- One pin for two kinds of joint in a mower's deck lift; 1,600 a year.
- Joint A: an actuator's eye, 8 mm wide with an 8 mm hole, between two 4 mm lugs that stand 8.8 mm apart and have 8.3 mm holes.
- Joint B: a fork 16 mm wide over all with 8 mm holes, round a 6 mm lever with an 8.3 mm hole.
- Datum for both: the outer face on which the pin's head rests.
- Load: 1.8 kN across the pin at the actuator's peak.
- Motion: slow swings of up to 45 degrees.
- It must come out in a farm workshop without damage.
- Painted lugs, dust and water.

Joint A is the wider, 16.8 mm over its lugs. I add 0.8 mm for paint and distortion and set the length under the head at 17.6 mm. The same pin then serves the 16 mm fork with 1.6 mm of play.

The shank is 7.9 mm, so it still slides through the 8 mm holes once it is zinc plated. In double shear 1.8 kN gives 18 MPa. Bending counts for more: half the load at 4.4 mm, from the lug's middle to the quarter point of the eye, is 4 N m, or about 82 MPa. Free-cutting steel carries that, and it turns quickly from bar.

A head of 13 × 3 mm stops one end. At the other, a groove 6 mm in diameter and 0.75 mm wide takes a DIN 6799 clip, which comes off with a screwdriver. The pin runs on to 3 mm beyond the grip, so there is a solid shoulder behind the clip. The tip is chamfered by 0.5 mm to find its holes.

The part in FreeCAD (millimetres):

```python
"""Clevis pin."""

import FreeCAD as App
import Part
from FreeCAD import Vector

PLATE = 4
END_PLAY = 0.8  # along each pin of the lift, for what welding and coat take away
PIN_D = 7.9
PIN_HEAD = (13, 3)
PIN_GROOVE = (6, 0.75)
PIN_TAIL = 3
EYE_GAP = 8.8
SHORT_GRIP = EYE_GAP + 2 * PLATE + END_PLAY


def spun(*corners):
    """A round piece: half its section (r, z), revolved about Z."""
    points = [Vector(x, 0, z) for x, z in corners]
    face = Part.Face(Part.makePolygon(points + points[:1]))
    return face.revolve(Vector(0, 0, 0), Vector(0, 0, 1), 360)


grip = SHORT_GRIP

(head, high), (groove, wide), r, end = PIN_HEAD, PIN_GROOVE, PIN_D / 2, -grip - PIN_TAIL
pin = spun((0, high), (head / 2 - 0.5, high), (head / 2, high - 0.5), (head / 2, 0), (r, 0), (r, -grip), (groove / 2, -grip),
           (groove / 2, -grip - wide),
           (r, -grip - wide), (r, end + 0.5), (r - 0.5, end), (0, end))

result = pin
Part.show(result)
```
